The wrist of a plate gripper turns in two 6803 bearings, 17 × 26 × 5 mm. They sit in one housing bore of 25.99 mm, which is 15 mm deep above a shoulder of 23.5 mm inner diameter. Your part keeps the bearings apart. Measured from the shoulder, the lower one fills 0 to 5 mm and the upper one 10 to 15 mm.

It goes in from above, after the lower bearing. The upper one is then pressed down on it with up to 1 kN. Only the outer rings may be touched; the inner rings, up to 19.9 mm in diameter, turn with the shaft. In use the gripper loads the pair with a tilting moment of 0.8 N m. The space is closed and dry. 300 a year, one per machine.

Its length of 5 mm puts the bearings' middles 10 mm apart, so the 0.8 N m becomes 80 N on each. Face to face they would see twice that.

I turn a thin ring from aluminium 6061. The outside is 25.9 mm, which drops into the 25.99 mm bore without pressing. The inside is 23.5 mm, the same as the housing's shoulder, so both bearings are backed on the same band of their outer rings. That also leaves 1.8 mm all round to the turning inner rings.

The lower outer edge has a 0.3 mm chamfer, because that end enters the bore first. It leaves 69 mm² of contact there, and the press force of 1 kN gives 14 MPa. The ring is bored and parted off in one clamping, which keeps its faces parallel.

CAD program (build123d, mm):

```python
"""Wrist spacer. z = 0 is its lower face, 5 mm above the housing's shoulder."""

import math
from build123d import *

ADD = Mode.ADD
WRIST_BEARINGS = (1, 11)  # undersides of the two bearings, above the housing's lower end, which lies 1 mm below the shoulder


def outline(points, plane=Plane.XY):
    """A sketch through corners (a, b), or (a, b, radius) where they are rounded."""
    corners = []
    for before, corner, after in zip([points[-1], *points], points, [*points[1:], points[0]]):
        p = Vector(*corner[:2])
        a, b = (Vector(*before[:2]) - p).normalized(), (Vector(*after[:2]) - p).normalized()
        radius, half = corner[2] if len(corner) > 2 else 0, math.radians(a.get_angle(b)) / 2
        run = radius / math.tan(half)
        corners.append((p + a * run, p + (a + b).normalized() * radius * (1 / math.sin(half) - 1), p + b * run) if radius else (p, p, p))
    edges = []
    for (start, middle, end), following in zip(corners, [*corners[1:], corners[0]]):
        if start != end:
            edges.append(Edge.make_three_point_arc(start, middle, end))
        if (following[0] - end).length > 1e-5:
            edges.append(Edge.make_line(end, following[0]))
    return facing_up(edges, plane)


def facing_up(edges, plane=Plane.XY):
    face = Face(Wire(edges))
    return plane * (face if face.normal_at().Z > 0 else -face)


def turned(profile, mode=ADD):
    """A profile of (radius, z), revolved about z."""
    add(Solid.revolve(outline(profile, Plane.XZ).face(), 360, Axis.Z), mode=mode)


length = WRIST_BEARINGS[1] - WRIST_BEARINGS[0] - 5
with BuildPart() as spacer:
    turned([(11.75, 0), (12.65, 0), (12.95, 0.3), (12.95, length), (11.75, length)])

result = spacer.part
```
